Please design the rear face of the connector box on a robot's base. It carries every plug that the customer connects at the base and closes the box to IP54.

Datum: the robot's centre plane and the floor. Positions are (across, height) in mm; across counts to the robot's left, which is also your left as you face the panel from behind. The box is open at the rear, 560 wide outside, from height 22 to 258, and 110 deep. Each of its sides has M5 nuts 8 mm in from the rim at heights 36, 90, 146 and 194, and 84 mm in at 146 and 194.

It carries:
- power connector at (70, 95): cut-out 113 × 35, four M4 on 130 × 32
- signal connector at (-80, 95): cut-out 86 × 35, four M4 on 103 × 32
- M20 signal socket at (-235, 135) and M20 air coupling at (215, 95)
- M6 earth stud at (160, 150)
- rain hood on four M5 at height 190, at ±70 and ±210

Fitters pull hard on the plugs. Yearly need: 300.

A folded U does the job: one face 566 wide and 236 high, with a flange down each side that laps outside the box. Two bends and no welded corners suit a laser and a press brake, with no tool to pay for.

The sheet is 2.5 mm mild steel, so the inner faces of the flanges lie 561 apart, which gives 0.5 mm a side on the box. A face 565 wide would leave no play, and its bends, 2.5 mm in inner radius, would bite 0.2 mm into the corners of the box's rim. The flanges are 106 deep, because the furthest nuts sit 84 mm in from the rim. Six 5.5 mm holes a side take the M5 screws and spread the pull on the plugs. They hold the face 1.5 mm off the box's rim, which leaves a slit along the top and the bottom. Open slits would miss IP54, so seam sealer closes both, and the laps at the sides, when the panel is fitted. It is cut whenever the panel comes off, and must then be laid anew.

A thread cut in 2.5 mm would give an M4 only three and a half turns. So the connector and hood screws get holes for self-clinching nuts, 5.4 for M4 and 6.4 for M5, and the earth stud is pressed into a 6 mm hole. Socket and coupling pass through 20.5 mm holes. The cut-outs have 5 mm corner radii.

The model, in CadQuery:

```python
"""Connector panel, laid flat: x runs to the robot's left from its centre plane, y up from the floor. The outer face lies on z = 0, and the flanges point along +z, toward the box."""

import cadquery as cq

CLEARANCE = {3: 3.4, 4: 4.5, 5: 5.5, 6: 6.6, 8: 9, 10: 11, 12: 13.5, 16: 17.5, 20: 22}
CLINCH = {4: (5.4, 7.9), 5: (6.4, 8.7)}  # self-clinching nuts: the hole in the sheet, the body

BOX_HALF = 280
BOX_Z = (22, 258)
BOX_T = 2.5
PANEL_PLAY = 0.5  # between each flange and the box; seam sealer closes these laps, and the slits at top and bottom
PANEL_SCREWS = [(z, 12) for z in (36, 90, 146, 194)] + [(z, 88) for z in (146, 194)]  # height, and how far before the panel
HOOD_SCREWS = [(y, 190) for y in (-210, -70, 70, 210)]
CONNECTORS = {"Power connector": (70, 95), "Signal connector": (-80, 95)}
CONNECTOR_HALVES = {"Power connector": 65, "Signal connector": 51.5}  # bulkhead housings, sizes 24 B and 16 B: holes 130 x 32 and 103 x 32, cut-outs 113 x 35 and 86 x 35
USER_SOCKET, AIR_INLET = (-235, 135), (215, 95)
PANEL_EARTH = (160, 150)  # the panel's own earth stud, with the paint masked round it

FLANGE_HEIGHT = 106
WIDTH = 2 * (BOX_HALF + PANEL_PLAY + BOX_T)
LENGTH = BOX_Z[1] - BOX_Z[0]

# The folded sheet; the inner radius of the bends is one thickness
inside = (
    cq.Workplane("XY", origin=(0, BOX_Z[0], BOX_T))
    .box(WIDTH - 2 * BOX_T, LENGTH, FLANGE_HEIGHT - BOX_T, centered=(True, False, False))
    .edges("|Y and <Z")
    .fillet(BOX_T)
)
panel = (
    cq.Workplane("XY", origin=(0, BOX_Z[0], 0))
    .box(WIDTH, LENGTH, FLANGE_HEIGHT, centered=(True, False, False))
    .edges("|Y and <Z")
    .fillet(2 * BOX_T)
    .cut(inside)
)

# Screw holes through both flanges
panel = panel.cut(
    cq.Workplane("YZ").pushPoints(PANEL_SCREWS).circle(CLEARANCE[5] / 2).extrude(BOX_HALF + 10, both=True)
)

# Holes in the face
for spots, d in (
    ([USER_SOCKET, AIR_INLET], 20.5),
    ([PANEL_EARTH], 6),
    (HOOD_SCREWS, CLINCH[5][0]),
):
    panel = panel.cut(cq.Workplane("XY").pushPoints(spots).circle(d / 2).extrude(BOX_T))

# Connector cut-outs, each with its four nuts
for name, (x, y) in CONNECTORS.items():
    half = CONNECTOR_HALVES[name]
    middle = cq.Workplane("XY", origin=(x, y, 0))
    window = middle.box(2 * (half - 8.5), 35, BOX_T, centered=(True, True, False)).edges("|Z").fillet(2 * BOX_T)
    nuts = (
        cq.Workplane("XY", origin=(x, y, 0))
        .rarray(2 * half, 32, 2, 2)
        .circle(CLINCH[4][0] / 2)
        .extrude(BOX_T)
    )
    panel = panel.cut(window).cut(nuts)

result = panel
```
